This is the left click button below a touchpad. Heights in mm are from the circuit board; x is from the touchpad's middle, y from the drawer's front.

It comes up through a window in a moulded surround, whose ceiling runs from 7.7 to 10.2. The window spans x -35.25 to -11.75 and ends at y 54.25. Its front edge is an arc that runs from y 42.4 at the left to y 36.9 at the right, with a radius of 103.85 about x 0, y 140.1. The window's corners are rounded 2.25. The button must not fall out through the window.

It works a switch at (-23.5, 47) whose plunger tops out at 9.5 and moves 0.25. The button should lie loose on it, with about 0.5 of free play upward. The touch sensor's edge is at y 55.5, and it spans 7.0 to 8.7. The next button's window starts at x -8.25, and that button needs the same room as this one. Thumb pressure only; match a silver surround. 3,000 a year.

The window gives the outline, less 0.25 mm all round so that the button cannot bind. It is an ABS moulding, painted silver, with walls of 1.2 mm and 1 degree of draft.

A flange 1 mm thick reaches 1 mm beyond the outline and stays under the surround. Even with the button pushed fully to one side it still laps the window's edge by 0.5 mm. A wider flange would meet the touch sensor, which is only 0.5 mm away.

The hollow is 3.3 mm deep, so the ceiling rests on the plunger while the flange hangs 0.5 mm below the surround. The ceiling is 1.3 mm thick, which puts the top at 10.8: 0.6 mm proud of the surround, and still 0.35 mm proud when pressed. The upper edge is rounded 0.65 mm for the thumb.

The model, in CadQuery:

```python
"""Left button; z is from the underside of its flange, 6.2 above the circuit board's top.

board_top, insert_ceiling and click_z are heights from the drawer's underside, 3.3 below the board's top.
"""

import math

import cadquery as cq

T = 1.21
film_t = 0.5
board_t = 1.6
board_top = T + film_t + board_t
flange_t = 1
cap_fillet = 0.6
pad_half, pad_front, pad_side = 60.5, 26.5, 46
click_back = 54
click_spans = ((-35, -12), (-8, 8), (12, 35))
insert_ceiling = 11
tact_h = 9.5
cap_play = 0.5
click_z = insert_ceiling - cap_play - flange_t


def front_y(x):
    """The surround's front arc, 10 further back."""
    rise = pad_side - pad_front
    radius = (pad_half**2 + rise**2) / (2 * rise)
    return pad_front + 10 + radius - math.sqrt(radius**2 - x**2)


def click_outline(k):
    """A touchpad button; its front edge follows the surround's."""
    x0, x1 = click_spans[k]
    xm = (x0 + x1) / 2
    wire = (
        cq.Workplane("XY")
        .moveTo(x0, front_y(x0))
        .threePointArc((xm, front_y(xm)), (x1, front_y(x1)))
        .lineTo(x1, click_back)
        .lineTo(x0, click_back)
        .close()
        .val()
    )
    return wire.fillet2D(2, wire.Vertices())


def profile(outline):
    return cq.Workplane("XY").add(outline).toPending()


def grown(outline, amount):
    return profile(outline).offset2D(amount, "intersection")


def hollow(body, outline, ceiling, radius, draft=1):
    """Cores a moulding out from below, with a fillet between walls and ceiling."""
    core = outline.extrude(ceiling, taper=draft).faces(">Z").edges().fillet(radius)
    return body.cut(core)


k = 0
outline = click_outline(k)
ceiling = board_top + tact_h - click_z
wall = 1.3

flange = grown(outline, 1).extrude(flange_t)
cap = (
    profile(outline)
    .extrude(ceiling + wall, taper=1)
    .faces(">Z")
    .edges()
    .fillet(wall / 2)
    .union(flange)
)

result = hollow(cap, grown(outline, -1.2), ceiling, cap_fillet)
```
